At the far end of a sliding door's belt, an idler wheel turns on a small post fixed to a sliding plate.

- Plate: 3 mm steel with a 12.2 mm hole. The post is welded to it, square to its face.
- The idler comes with an inner sleeve: bore 8 mm, outside 12.5 mm, length 22 mm. An M8 × 30 cap screw clamps the sleeve endwise against the post.
- The belt's middle runs 19 mm above the plate's upper face, which is also the middle of the sleeve. The toothed wheel, 42 mm over its flanges, is 20 mm wide and must turn freely.
- Both runs of the belt together pull with up to 300 N.
- Nothing may stand out below the plate, which slides on a track.
- Dry indoor space. Quantity: 400 a year.

Belt height fixes the post's length: 19 mm less half the 22 mm sleeve leaves 8 mm. The sleeve overhangs the wheel by 1 mm at each end, so the wheel clears the post.

The body is 18 mm across, a broad shoulder for the 12.5 mm sleeve and for the weld. Below it a 12 mm spigot, 3 mm long, centres the post in the plate and ends flush underneath.

An M8 thread runs right through. The screw reaches 8 mm into it, one diameter.

The spigot is the thinnest section. If it took the whole moment alone, 300 × 19 N mm over 136 mm³ would be 42 MPa, low for S235 steel, which also welds well. The shape is round throughout, so it is turned from bar in one setting, with 0.5 mm chamfers at both ends. It is welded to the plate bare, and the two are then zinc plated together: zinc in the weld would give off harmful fumes and leave pores.

The part in OpenSCAD (millimetres):

```openscad
// Idler post.

$fn = 96;

BRACKET = 3;
EDGE = 0.5;  // chamfer on turned pieces
BEARING_BORE = 8;
IDLER_POST_D = 18;
IDLER_POST_L = 8;
IDLER_SPIGOT = 12;
eps = 0.01;

module post() {
    difference() {
        // post above z = 0, spigot below, outer ends chamfered
        rotate_extrude()
            polygon([
                [0, -BRACKET],
                [IDLER_SPIGOT / 2 - EDGE, -BRACKET],
                [IDLER_SPIGOT / 2, -BRACKET + EDGE],
                [IDLER_SPIGOT / 2, 0],
                [IDLER_POST_D / 2, 0],
                [IDLER_POST_D / 2, IDLER_POST_L - EDGE],
                [IDLER_POST_D / 2 - EDGE, IDLER_POST_L],
                [0, IDLER_POST_L]
            ]);
        translate([0, 0, -BRACKET - eps])
            cylinder(d = BEARING_BORE, h = BRACKET + IDLER_POST_L + 2 * eps);  // M8
    }
}

post();
```
